This housing closes the back of a 125 W compressor motor. Distances run forward from its rear cover face; positions are from the shaft axis.

- Stator: 94 mm across, from 43 to 83 mm, windings 14 mm longer each end. Air gap 0.35 mm.
- Bearing: 26 x 8 mm, from 28 to 36 mm, with 1.5 mm behind it for a wave washer. The shaft ends at 27 mm and is backed from behind during a press fit.
- Front housing: 100 mm across, meets at 80 mm, with a 97 H7 recess 3.4 mm deep.
- Four M4 tie screws at ±30, ±30, heads seated at 23 mm.
- Cover: M4 at ±37, ±37.
- Two feet: 6 mm stems through 4.5 mm lugs, at 17 mm, ±49.5 sideways, lug tops 42 mm below the axis.
- Earth and capacitor: M4 at ±26 sideways, seated at 18 mm.
- Grommet: 12.5 mm hole, 3 mm wall, at -12, -27.

Pump air passes through. The whole machine weighs 4.3 kg. Quantity: 50,000 a year.

The air gap decides the machining: stator seat, bearing seat and spigot must share one axis, so they are bored in one holding. The cover face is milled, the tie and foot holes are drilled and the M4 holes tapped; the rest can stay as cast. At 50,000 a year an A380 die casting with two slides pays.

One 3 mm cross wall at 23 mm separates wiring from windings, and cores draw out both ways with 1 to 1.5 degrees of draft. The stator seat is 93.9 mm, a 0.1 mm shrink fit. The spigot is 96.86 mm across and 3 mm long. Its wall is only 1.5 mm, so the stator swells it by about 0.09 mm; the 0.14 mm of play allows for that.

A 20 mm hole behind the bearing lets a tool back the shaft. Three windows in the wall and four slots low in each side pass the air, and a fourth window takes the grommet. Bosses 5 mm high give the earth and capacitor screws 8 mm of thread.

The model, in FreeCAD:

```python
"""Rear housing: y runs forward from its cover face.

SPLIT_Y, BACK_Y, STACK_Y and REAR_BEARING_Y run back from the front housing's cover face.
"""

from math import acos, cos, degrees, hypot, radians, sin, tan
import FreeCAD as App
import Part
from FreeCAD import Vector

M4 = (4, 0.7)
STOCK, ROOT_R = 0.5, 0.5  # on machined faces of castings; in their inside corners
AXIS_Z = 60
BARREL_D = 100
MOUTH_D = 94
WALL = 3
SPLIT_Y, BACK_Y = 98, 178
COVER_D = 101
EAR = 37
EAR_R = 4.5
EAR_L = 9
EAR_TAP = 7.5
LUG_Y = 17
LUG_W = 17
LUG_X = 56
LUG_TOP = -42
LUG_T = 4.5
FOOT_X = 49.5
FOOT_HOLE = 6
REAR_WALL_Y = 23
TIE = 30
SPIGOT_D, SPIGOT_L, SPIGOT_PLAY, LEAD_IN_C, STATOR_LEAD_IN, STATOR_SEAT_D, SEAT_DRAFT = 97, 3, 0.14, 0.5, 0.4, 93.9, 1  # the stator swells the spigot by 0.09
BOSS_D = 34
LIP_D = 20
WAVE_GAP = 1.5
STUD_X, STUD_H, STUD_TAP = 26, 5, 8  # earth and capacitor bosses
MAIN = (10, 26, 8)
STATOR_D = 94
STACK_Y = 95
STACK_L = 40
REAR_BEARING_Y = 142


def slope(angle):
    return tan(radians(angle))


def polar(r, angle):
    return r * cos(radians(angle)), r * sin(radians(angle))


def four(a, b=None):
    return [(u * a, v * (b or a)) for u, v in ((1, 1), (-1, 1), (-1, -1), (1, -1))]


def polygon(points):
    return Part.Face(Part.makePolygon([*points, points[0]]))


def turned(points):
    """A solid of revolution about the Y axis, from points (radius, y)."""
    return polygon([Vector(r, y, 0) for r, y in points]).revolve(Vector(0, 0, 0), Vector(0, 1, 0), 360)


def cone(at, d, length, taper):
    """A round of diameter d at a point, which narrows by its taper along -Y."""
    return Part.makeCone(d / 2, d / 2 - length * slope(taper), length, Vector(*at), Vector(0, -1, 0))


def hole(at, d, depth):
    """A round of diameter d from a point along +Y."""
    return Part.makeCylinder(d / 2, depth, Vector(*at), Vector(0, 1, 0))


def cover_flange():
    """The barrel's rear end with its four cover ears."""
    lean = degrees(acos((COVER_D / 2 - EAR_R) / hypot(EAR, EAR)))

    def on_rim(a):
        u, v = polar(COVER_D / 2, a)
        return Vector(u, 0, v)

    def on_ear(a, b):
        (u, v), (du, dv) = polar(hypot(EAR, EAR), a), polar(EAR_R, b)
        return Vector(u + du, 0, v + dv)

    edges = []
    for a in range(45, 405, 90):
        edges += [
            Part.LineSegment(on_rim(a - lean), on_ear(a, a - lean)).toShape(),
            Part.Arc(on_ear(a, a - lean), on_ear(a, a), on_ear(a, a + lean)).toShape(),
            Part.LineSegment(on_ear(a, a + lean), on_rim(a + lean)).toShape(),
            Part.Arc(on_rim(a + lean), on_rim(a + 45), on_rim(a + 90 - lean)).toShape(),
        ]
    flange = Part.Face(Part.Wire(edges)).extrude(Vector(0, 2 * EAR_L, 0))
    return flange.common(turned([(0, -1), (58, -1), (58, EAR_L - 1), (49, EAR_L + 8), (0, EAR_L + 8)]))


def foot_lugs():
    side, under = LUG_X * slope(0.8), LUG_TOP - LUG_T
    plan = polygon([
        Vector(0, LUG_Y - LUG_W / 2 - side, 0),
        Vector(LUG_X, LUG_Y - LUG_W / 2, 0),
        Vector(LUG_X, LUG_Y + LUG_W / 2, 0),
        Vector(0, LUG_Y + LUG_W / 2 + side, 0),
    ]).extrude(Vector(0, 0, -AXIS_Z))
    corners = [e for e in plan.Edges if e.BoundBox.XMin > LUG_X - 0.1 and e.BoundBox.ZLength > 1]
    plan = plan.makeFillet(4, corners)

    profile = [(0, under - side), (LUG_X + 1, under), (LUG_X + 1, LUG_TOP), (30.5, LUG_TOP + 0.4), (29.5, LUG_TOP + 4), (0, LUG_TOP + 4)]
    lug = polygon([Vector(x, 0, z) for x, z in profile]).extrude(Vector(0, 40, 0))
    root = min(lug.Edges, key=lambda e: e.CenterOfMass.distanceToPoint(Vector(30.5, 20, LUG_TOP + 0.4)))
    lug = lug.makeFillet(0.8, [root]).common(plan)
    return lug.fuse(lug.mirror(Vector(0, 0, 0), Vector(1, 0, 0)))


def side_vents(y):
    """Four slots low in each side."""
    outer, inner = BARREL_D / 2 + 1, BARREL_D / 2 - 9
    outer_r, inner_r = 3.4 / 2 + slope(3), 3.4 / 2 - 9 * slope(3)  # 3.4 wide at the barrel's side
    length = 12 - 3.4
    start = y - length / 2

    middle = polygon([
        Vector(outer, start, -outer_r),
        Vector(outer, start, outer_r),
        Vector(inner, start, inner_r),
        Vector(inner, start, -inner_r),
    ]).extrude(Vector(0, length, 0))
    end = polygon([
        Vector(outer, start, 0),
        Vector(outer, start, outer_r),
        Vector(inner, start, inner_r),
        Vector(inner, start, 0),
    ]).revolve(Vector(0, start, 0), Vector(1, 0, 0), 180)
    slot = middle.multiFuse([end, end.mirror(Vector(0, y, 0), Vector(0, 1, 0))])
    return Part.makeCompound([slot.translated(Vector(0, 0, -6 * k)) for k in range(4)])


REAR_L = BACK_Y - SPLIT_Y + SPIGOT_L
REAR_FLOOR_Y = BACK_Y - REAR_BEARING_Y - MAIN[2] - WAVE_GAP
REAR_BOSS_Y = BACK_Y - REAR_BEARING_Y + 1
STATOR_STOP_Y = BACK_Y - STACK_Y - STACK_L
WINDOWS = four(12, 27)


def wiring_room():
    """The room behind the cross wall, around the stud bosses."""
    length = REAR_WALL_Y + STOCK
    room = turned([(0, -STOCK), (MOUTH_D / 2, -STOCK), (MOUTH_D / 2 - length * slope(1.5), REAR_WALL_Y), (0, REAR_WALL_Y)])
    for x in (-STUD_X, STUD_X):
        room = room.cut(cone((x, REAR_WALL_Y, 0), 9.5, STUD_H, 3))
    wall = max(room.Faces, key=lambda f: f.CenterOfMass.y)
    return room.makeFillet(ROOT_R, wall.Edges)


def stator_room():
    """The room in front of the cross wall, around the bearing boss, with the stator's seat."""
    back = REAR_WALL_Y + WALL
    seat_r = STATOR_SEAT_D / 2

    def cast_r(y):
        return (STATOR_D - 0.8) / 2 - (REAR_L + STOCK - y) * slope(SEAT_DRAFT)

    room = turned([
        (0, REAR_BOSS_Y),
        (BOSS_D / 2 - (REAR_BOSS_Y - back) * slope(2), REAR_BOSS_Y),
        (BOSS_D / 2, back),
        (cast_r(back), back),
        (cast_r(STATOR_STOP_Y), STATOR_STOP_Y),
        (seat_r, STATOR_STOP_Y),
        (seat_r, REAR_L - STATOR_LEAD_IN),
        (seat_r + STATOR_LEAD_IN, REAR_L),
        (0, REAR_L),
    ])
    wall = min(room.Faces, key=lambda f: f.CenterOfMass.y)
    return room.makeFillet(ROOT_R, wall.Edges)


# Barrel with its spigot
r = (SPIGOT_D - SPIGOT_PLAY) / 2
barrel = turned([
    (0, 0),
    (BARREL_D / 2, 0),
    (BARREL_D / 2, REAR_L - SPIGOT_L),
    (r, REAR_L - SPIGOT_L),
    (r, REAR_L - LEAD_IN_C),
    (r - LEAD_IN_C, REAR_L),
    (0, REAR_L),
])

# Lip and bearing seat
bore = turned([
    (0, REAR_WALL_Y),
    (LIP_D / 2, REAR_WALL_Y),
    (LIP_D / 2 - (REAR_FLOOR_Y - REAR_WALL_Y) * slope(3), REAR_FLOOR_Y),
    (MAIN[1] / 2, REAR_FLOOR_Y),
    (MAIN[1] / 2, REAR_BOSS_Y - LEAD_IN_C),
    (MAIN[1] / 2 + LEAD_IN_C, REAR_BOSS_Y),
    (0, REAR_BOSS_Y),
])

part = cover_flange().fuse(barrel).fuse(foot_lugs()).removeSplitter()
part = part.cut(wiring_room()).cut(stator_room()).cut(bore)

for x, z in WINDOWS:
    part = part.cut(cone((x, REAR_WALL_Y + WALL, z), 13, WALL, 5))

vents = side_vents(34)
part = part.cut(vents).cut(vents.mirror(Vector(0, 0, 0), Vector(1, 0, 0)))

# Cover and foot holes
for x, z in four(EAR):
    part = part.cut(hole((x, 0, z), M4[0], EAR_TAP))
    part = part.cut(hole((x, 0, z), M4[0] - M4[1], EAR_TAP + 2.5 * M4[1]))
for x in (-FOOT_X, FOOT_X):
    part = part.cut(Part.makeCylinder(FOOT_HOLE / 2, 20, Vector(x, LUG_Y, -AXIS_Z)))

# Tie bolt and stud holes
for x, z in four(TIE):
    part = part.cut(hole((x, REAR_WALL_Y, z), 4.5, WALL))
for x in (-STUD_X, STUD_X):
    part = part.cut(hole((x, REAR_WALL_Y - STUD_H, 0), M4[0], STUD_TAP))

result = part
Part.show(result)
```
